The grinder's workhead swivels on a foot that we bolt to the table, 120 a year. Zero is the swivel axis at table height, x to the right, y to the rear.

The table reaches from y -150 to 100. Its 14 mm T-slot, for M12 bolts, lies at y -85.

The head's sole, 40 mm up, is a 200 mm flange. It turns from -30 to +90 degrees on a 40 mm pin seated 18 mm deep. An 8 mm stop pin stands at (70, 0). The flange's index, at -30 degrees from x when straight, needs a scale. Two clamps hold the flange by M12 screws at y ±109 and reach y ±125.

Also attached are a splash plate in front (M8, x -128 and -88, 20 mm up) and a cable clip on top (M5, at 124, 60).

Work pushes left with 770 N, 165 mm up. Coolant wets everything.

The foot is a plain block, so it needs no pattern. I saw it from cast iron bar and finish both large faces, which leaves it 40 mm thick.

It is 250 mm wide because the clamps reach 125 mm to either side of the axis. Centred there, it overhangs the table's rear edge by 25 mm.

The T-bolts pass through at x ±120, outside the flange, and the block's 290 mm length leaves 25 mm beyond them. The work's push tips the foot with 770 x 165 = 127,000 N mm. Over the 265 mm from the left end to the far bolt, that is 480 N, little for M12.

Two 14 mm holes underneath, 196 mm apart, take pins that enter the T-slot and keep the foot square to it. Smaller holes above let them be driven out.

The scale is engraved round the flange, a mark every 2 degrees from -60 to 60, where the index travels.

CAD program (build123d, mm):

```python
"""Workhead base. The origin is on the swivel axis at the height of the work's centre line, 165 above the table: the underside is at z -165."""

from math import atan2, cos, degrees, dist, radians, sin
from build123d import *

CUT = Mode.SUBTRACT
STANDING = (Align.CENTER, Align.CENTER, Align.MIN)
SKETCH_PLANES = {"X": Plane.YZ, "Y": Plane.XZ, "Z": Plane.XY}
SIDES = {"+X": ((0, 1, 0), (1, 0, 0)), "-X": ((0, -1, 0), (-1, 0, 0)), "+Y": ((-1, 0, 0), (0, 1, 0)), "-Y": ((1, 0, 0), (0, -1, 0)),
         "+Z": ((1, 0, 0), (0, 0, 1)), "-Z": ((1, 0, 0), (0, 0, -1))}
CENTRE = [(0, 0)]


def span(size, at=0):
    return size if isinstance(size, (tuple, list)) else (at - size / 2, at + size / 2)


def length(ends):
    return abs(ends[1] - ends[0])


def onward(start, long):
    return start, start + long


def polar(r, angle, at=(0, 0)):
    return at[0] + r * cos(radians(angle)), at[1] + r * sin(radians(angle))


def grid(us, vs):
    return [(u, v) for u in us for v in vs]


def direction(a, b):
    return degrees(atan2(b[1] - a[1], b[0] - a[0]))


def spot(axis, at, point):
    """A point from its place along an axis and its two other coordinates, in the order x, y, z."""
    k = "XYZ".index(axis)
    return (*point[:k], at, *point[k:2])


def on(side, at, points=CENTRE, frame=Pos(), turn=0):
    """Places on a face that looks to that side, with their z out of it."""
    return [frame * Plane(spot(side[1], at, point), *SIDES[side]).location * Rot(0, 0, turn) for point in points]


PITCH = {4: 0.7, 5: 0.8, 6: 1, 8: 1.25, 10: 1.5, 12: 1.75, 16: 2, 20: 2.5}
CLEAR = {4: 4.5, 5: 5.5, 6: 6.6, 8: 9, 10: 11, 12: 13.5, 16: 17.5}
G18, G14, G12, G1, G112 = 9.73, 13.16, 20.96, 33.25, 47.8
PIPE_THREADS = ((G18, 0.907), (G14, 1.337), (G12, 1.814), (G1, 2.309), (G112, 2.309))
CORE = {4: 3.3, 5: 4.2, 6: 5, 8: 6.8, 10: 8.5, 12: 10.2, 16: 14, 20: 17.5, G18: 8.8, G14: 11.8, G12: 19.1, G1: 30.9, G112: 45.5}
MARK_W = 1
MARK_DEPTH = 0.3
PIVOT_D = 40
PIVOT_IN = 18
WAY_Z = 810
WAY_GAP = 2
TABLE_T = 68
TABLE_TOP = WAY_Z + WAY_GAP + TABLE_T
SWIVEL_W = 250
SWIVEL_T = 45
HEAD_SLOT_Y = 115
CENTRE_Z = 1090
CENTRE_Y = 200
SOLE = TABLE_TOP + SWIVEL_T - CENTRE_Z
SLOT_Y = HEAD_SLOT_Y - CENTRE_Y
FOOT_Y = (-125, 100)
FOOT_TOP = SOLE + 40
WORK_BASE_L = 290
WORK_FLANGE_D = 200
WORK_SWIVEL = (-30, 90)
WORK_BOLTS, WORK_PINS, WORK_TOES = grid(span(240), [SLOT_Y]), grid(span(196), [SLOT_Y]), [Rot(0, 0, turn) * Pos(WORK_FLANGE_D / 2 + 9, 0, FOOT_TOP) for turn in (90, 270)]
WORK_SCALE = [[(*polar(WORK_FLANGE_D / 2 + r, angle - 30), FOOT_TOP) for r in (1, 8 if angle % 10 else 13)] for angle in range(WORK_SWIVEL[0], WORK_SWIVEL[1] + 1, 2)]
WORK_STOP_R = 70
CLIP_SEAT = Pos(124, 60, FOOT_TOP)
WING_SCREWS = grid((-128, -88), [SOLE + 20])


def outline(points):
    """A sketch through corners (u, v) or (u, v, radius)."""
    with BuildSketch(mode=Mode.PRIVATE) as sketch:
        Polygon(*[point[:2] for point in points], align=None)
        for u, v, *r in points:
            if any(r):
                fillet(sketch.vertices().sort_by_distance((u, v, 0))[0], r[0])
    return sketch.sketch


def corners(u, v, r=0):
    (u0, u1), (v0, v1) = span(u), span(v)
    return [(u0, v0, r), (u1, v0, r), (u1, v1, r), (u0, v1, r)]


def pull(sketch, ends, axis="Z", mode=Mode.ADD):
    start, way = min(span(ends)), spot(axis, 1, (0, 0))
    extrude(Pos(spot(axis, start, (0, 0))) * (SKETCH_PLANES[axis] * sketch), length(span(ends)), dir=way, mode=mode)


def prism(points, ends, axis="Z", mode=Mode.ADD):
    pull(outline(points), ends, axis, mode)


def block(x, y, z, mode=Mode.ADD, r=0, axis="Z"):
    """r rounds the edges along the axis."""
    sizes = {"X": x, "Y": y, "Z": z}
    ends = sizes.pop(axis)
    prism(corners(*sizes.values(), r), ends, axis, mode)


def rod(d, ends, points=CENTRE, axis="Z", mode=Mode.ADD):
    with Locations(*on("+" + axis, min(span(ends)), points)):
        Cylinder(d / 2, length(span(ends)), align=STANDING, mode=mode)


def bore(d, ends, points=CENTRE, axis="Z"):
    rod(d, ends, points, axis, CUT)


def slots(wide, lines, ends, axis="Z", mode=CUT):
    with BuildSketch(mode=Mode.PRIVATE) as sketch:
        for a, b in lines:
            with Locations((Vector(a) + Vector(b)) / 2):
                SlotCenterToCenter(dist(a, b), wide, direction(a, b))
    pull(sketch.sketch, ends, axis, mode)


def turned(profile, mode=Mode.ADD, places=(Pos(),)):
    """A closed profile of (diameter, z) or (diameter, z, radius), revolved about the z of each place."""
    body = revolve(Plane.XZ * outline([(d / 2, *rest) for d, *rest in profile]), Axis.Z, mode=Mode.PRIVATE)
    with Locations(*places):
        add(body, mode=mode)


def drilled(d, depth, places):
    turned([(0, 0), (d, 0), (d, -depth), (0, -depth - 0.3 * d)], CUT, places)


def tapped(d, depth, places):
    core, deep = CORE[d], depth + 3 * (PITCH | dict(PIPE_THREADS))[d]
    turned([(0, 0), (d, 0), (d, -depth), (core, -depth), (core, -deep), (0, -deep - 0.3 * core)], CUT, places)


def engraved(marks):
    slots(MARK_W, [(a[:2], b[:2]) for a, b in marks], onward(marks[0][0][2], -MARK_DEPTH))


def foot_holes(bolts, pins):
    bore(CLEAR[12], (SOLE, FOOT_TOP), bolts)
    drilled(14, 22, on("-Z", SOLE, pins))


with BuildPart() as part:
    block(WORK_BASE_L, SWIVEL_W, (SOLE, FOOT_TOP))
    foot_holes(WORK_BOLTS, WORK_PINS)
    bore(CLEAR[6], (SOLE, FOOT_TOP), WORK_PINS)  # to drive the pins out
    bore(PIVOT_D, onward(FOOT_TOP, -PIVOT_IN))
    tapped(12, 22, WORK_TOES)
    bore(8, (SOLE, FOOT_TOP), [(WORK_STOP_R, 0)])
    tapped(5, 10, [CLIP_SEAT])
    tapped(8, 14, on("-Y", FOOT_Y[0], WING_SCREWS))
    engraved(WORK_SCALE)

result = part.part
```
